A drone's arm folds at a hinge between two 40 mm tubes. This part locks the hinge by hand and slides away along the outer tube. Yearly need: 1,200.

Positions run along the arm from the hinge's meeting faces, outward positive:

- Inner half: a 43.33 mm land from -5.7 to 0; an M45 x 1.5 6g thread from -15.2 to -8; a 44.4 mm rim from -24 to -17.5.
- Two sprung 3 mm balls, opposite each other at -20.8, reach a radius of 23.25 mm and can be pressed back 0.9 mm.
- Outer half: a 43.33 mm land from 0 to 19, then a shoulder down to a 40 mm neck. The shoulder's upper half is cut back 0.5 mm, so that the collar pulls below the arm's axis, where thrust would open the hinge. An O-ring of 1.5 mm cord sits at 21.8 in a groove 37.9 mm across.
- The tubes start at ±24.
- Hand torque is 5 N m. The pull is 1,250 N, rising to 1,600 N at full thrust.
- It must centre both halves, not shake loose, and keep out spray.

A union nut does all of this in one piece. It is turned from 6061 tube and anodised inside too, so that the greased thread and sleeve do not gall.

The length is 48 mm, from tube end to tube end. From the inner end come a 45.3 mm mouth, the M45 x 1.5 thread, a 43.4 mm sleeve and a lip. The sleeve fits both lands with 0.07 mm of play. The lip, bored 40.3 mm, pulls on the shoulder and squeezes the O-ring by 20 %. That seals the outer end; at the inner end only the grease in the thread keeps spray out, so it must be renewed when it washes out. About four turns of thread engage, and six turns free the collar.

Eighteen notches in the mouth catch the balls. They lie 20° apart, which is 0.08 mm of thread, while the pull stretches the collar by only a few thousandths, so a tight collar can stop between two. There friction holds it, and it takes about 4.4 N m to undo. Should vibration overcome that, the balls catch it at the next notch, but by then the pull is gone and the faces can part by up to 0.08 mm. Its tightness must therefore be felt by hand before each flight. Eighteen flutes, 0.7 mm deep, give grip on the 49.5 mm outside and leave 1.5 mm of wall over the thread. The weakest loaded ring, between the 45.3 mm relief and the flutes, has about 205 mm², so 1,600 N makes 8 MPa on average. The pull is off centre: even if it all acted at the shoulder's lowest point, 21.7 mm from the axis, bending would add 15 MPa. The sum of 23 MPa is far below the 240 MPa at which 6061-T6 yields. The first 5 mm is a plain 48 mm nose, just inside the flutes' depth.

The part in CadQuery (millimetres):

```python
"""Collar. A union nut, its mouth at z = 0 (-24 along the arm) and z outward, whose close bore keeps the lands of both fittings in line.

On molybdenum grease, tightened by hand to 5 N m, it draws with 1250 N and keeps the faces shut to 36 N m: hover asks 17, the motor's rated torque 32.
A burst of full thrust, 54 N m, raises its load to 1600 N. The plungers in its notches hold 0.44 N m; the thread's lead turns it back with 0.39 at most."""

import cadquery as cq

FITTING_L = 24  # from the fold to each tube's end
THREAD_D = 45
THREAD_RELIEF_W = 2.3
SHOULDER_X = 19
PLUNGER_BALL_D = 3
LEAD_IN = 0.5
COLLAR_D, COLLAR_L, COLLAR_CHAMFER = 49.5, 2 * FITTING_L, 1.2
COLLAR_NOSE_D, COLLAR_NOSE_L, COLLAR_NOSE_CHAMFER = 48, 5, 0.3
FLUTES, FLUTE_D, FLUTE_DEPTH = 18, 10, 0.7
COLLAR_MOUTH_D = 45.3
COLLAR_BORE = 43.4
COLLAR_LIP_D = 40.3
COLLAR_LIP_LEAD = (0.4, 1)
COLLAR_THREAD_START = 7
COLLAR_THREAD_END = 15
NOTCHES, NOTCH_DEPTH, NOTCH_L = 18, 0.45, 5  # in the mouth, for the plungers' balls
NOTCH_R = COLLAR_MOUTH_D / 2 + NOTCH_DEPTH - PLUNGER_BALL_D / 2

FLUTE_R = COLLAR_D / 2 + FLUTE_D / 2 - FLUTE_DEPTH
COLLAR_RELIEF_Z, COLLAR_LIP_Z = COLLAR_THREAD_END + THREAD_RELIEF_W, FITTING_L + SHOULDER_X
COLLAR_NOSE = [(COLLAR_NOSE_D - 2 * COLLAR_NOSE_CHAMFER, 0), (COLLAR_NOSE_D, COLLAR_NOSE_CHAMFER), (COLLAR_NOSE_D, COLLAR_NOSE_L), (COLLAR_D, COLLAR_NOSE_L + COLLAR_CHAMFER)]  # diameter, z
COLLAR_MOUTH = [(COLLAR_MOUTH_D + 2 * LEAD_IN, 0), (COLLAR_MOUTH_D, LEAD_IN), (COLLAR_MOUTH_D, COLLAR_THREAD_START)]
COLLAR_SLEEVE = [(COLLAR_BORE + 2 * LEAD_IN, COLLAR_RELIEF_Z), (COLLAR_BORE, COLLAR_RELIEF_Z + LEAD_IN)]
COLLAR_LIP = [(COLLAR_BORE, COLLAR_LIP_Z), (COLLAR_LIP_D + 2 * COLLAR_LIP_LEAD[0], COLLAR_LIP_Z), (COLLAR_LIP_D, COLLAR_LIP_Z + COLLAR_LIP_LEAD[1])]

outside = [*COLLAR_NOSE, (COLLAR_D, COLLAR_L - COLLAR_CHAMFER), (COLLAR_D - 2 * COLLAR_CHAMFER, COLLAR_L)]
inside = [*COLLAR_MOUTH, (THREAD_D, COLLAR_THREAD_START), (THREAD_D, COLLAR_THREAD_END), (COLLAR_MOUTH_D, COLLAR_THREAD_END), (COLLAR_MOUTH_D, COLLAR_RELIEF_Z),
          *COLLAR_SLEEVE, *COLLAR_LIP, (COLLAR_LIP_D, COLLAR_L)]

flutes = cq.Workplane("XY").polarArray(FLUTE_R, 0, 360, FLUTES).circle(FLUTE_D / 2).extrude(COLLAR_L)
notches = cq.Workplane("XY").polarArray(NOTCH_R, 0, 360, NOTCHES).circle(PLUNGER_BALL_D / 2).extrude(NOTCH_L)
collar = (
    cq.Workplane("XZ")
    .polyline([(d / 2, z) for d, z in outside[::-1] + inside])
    .close()
    .revolve(360, (0, 0, 0), (0, 1, 0))
    .cut(flutes)
    .cut(notches)
)

result = collar
```
